A resolver on the rear end of a servo motor needs a closed cover against dust, splashes and knocks. Measure from the seat face and the shaft axis.

- The seat is the floor of a recess, 63.5 mm across and 1 mm deep. An O-ring groove in it runs from 57.5 to 61.5 mm diameter.
- Three M3 threads lie on a 49 mm circle at 60, 180 and 300 degrees. Each screw has a 6 mm sealing washer under its 5.5 mm head.
- Inside: a resolver 37 mm across, reaching 14.5 mm behind the seat. Its three ears, at 0, 120 and 240 degrees, reach a radius of 27.5 mm within the first 2 mm. Their screw heads end at 5 mm. Its socket reaches 26.5 mm at 145 degrees. A screw head on the axis ends at 20.1 mm. The grommet of the resolver's lead, at 90 degrees, reaches a radius of 27.9 mm within the first 1.5 mm.
- Free length behind the seat: 55 mm.
- Indoors, IP54, warm motor.
- 3,000 a year.

A thin cup with inward bosses, needed 3,000 times a year, suits die casting in A380. The outside has 1 degree of draft and the hollow 1.5 degrees. Only the rim is faced, from 0.5 mm of stock, because it closes the O-ring groove.

The 3.2 mm wall follows from that groove: the rim runs from 56.6 to 63 mm and so covers it on both sides. The cup is 31 mm high, which leaves 7.7 mm behind the shaft's screw head.

The screw bosses grow out of the wall between the resolver's ears. Deep 6.5 mm wells bring the screw heads down to a 5 mm foot, so short M3 × 12 screws will do and nothing stands out at the back. Each well is a path for water, which is why its screw seals on a washer.

The part in CadQuery (millimetres):

```python
"""Rear cover. Its closed end lies at z = 0, and its rim meets the seat at z = 31."""

import math
import cadquery as cq

EDGE = 0.3  # broken edge
CAST_STOCK = 0.5  # on the machined faces of die castings
CAST_ROUND = 1
DRAFT, CORE_DRAFT = 1.5, 2.5
CLEAR = {2.5: 2.9, 3: 3.4, 4: 4.5, 5: 5.5, 8: 9}
COVER_D, COVER_L, COVER_WALL, COVER_ROUND = 63, 30, 3.2, 1.5
COVER_SEAT_DEPTH = 1
BOSS_PCD = 49
COVER_ANGLES = (60, 180, 300)
COVER_FOOT, COVER_WELL_D, COVER_BOSS_D = 5, 6.5, 10


def polar(radius, angle):
    return radius * math.cos(math.radians(angle)), radius * math.sin(math.radians(angle))


def lean(depth, angle=CORE_DRAFT):
    """What draft adds to a diameter over this depth."""
    return 2 * depth * math.tan(math.radians(angle))


COVER_H = COVER_L + COVER_SEAT_DEPTH
COVER_HOLES = [polar(BOSS_PCD / 2, a) for a in COVER_ANGLES]


def rear_cover_casting():
    """As it leaves the die, with stock on the rim."""
    rim, bore, well = COVER_H + CAST_STOCK, COVER_D - 2 * COVER_WALL, COVER_H - COVER_FOOT
    body = (
        cq.Workplane(obj=cq.Solid.makeCone((COVER_D - lean(rim, 1)) / 2, COVER_D / 2, rim))
        .edges("<Z")
        .fillet(COVER_ROUND)
    )
    # three screw bosses stand in from the wall
    profile = (
        cq.Sketch()
        .circle(bore / 2)
        .parray(BOSS_PCD / 2 + COVER_BOSS_D / 2, COVER_ANGLES[0], 360, len(COVER_ANGLES))
        .slot(COVER_BOSS_D, COVER_BOSS_D, mode="s")
        .reset()
        .clean()
        .vertices()
        .filter(lambda v: math.hypot(v.X, v.Y) > bore / 2 - EDGE and abs(v.Y) > EDGE)
        .fillet(2 * CAST_ROUND)
        .reset()
    )
    hollow = (
        cq.Workplane("XY", origin=(0, 0, rim))
        .placeSketch(profile)
        .extrude(COVER_WALL - rim, taper=DRAFT)
        .faces("<Z")
        .edges()
        .fillet(CAST_ROUND)
    )
    # screw wells
    cone = cq.Solid.makeCone((COVER_WELL_D + lean(well, DRAFT)) / 2, COVER_WELL_D / 2, well)
    wells = cq.Workplane("XY").pushPoints(COVER_HOLES).eachpoint(lambda loc: cone.moved(loc))
    return body.cut(hollow).cut(wells)


stock = cq.Workplane("XY", origin=(0, 0, COVER_H)).circle(COVER_D).extrude(CAST_STOCK)
holes = cq.Workplane("XY").pushPoints(COVER_HOLES).circle(CLEAR[3] / 2).extrude(COVER_H)

result = rear_cover_casting().cut(stock).cut(holes)
```
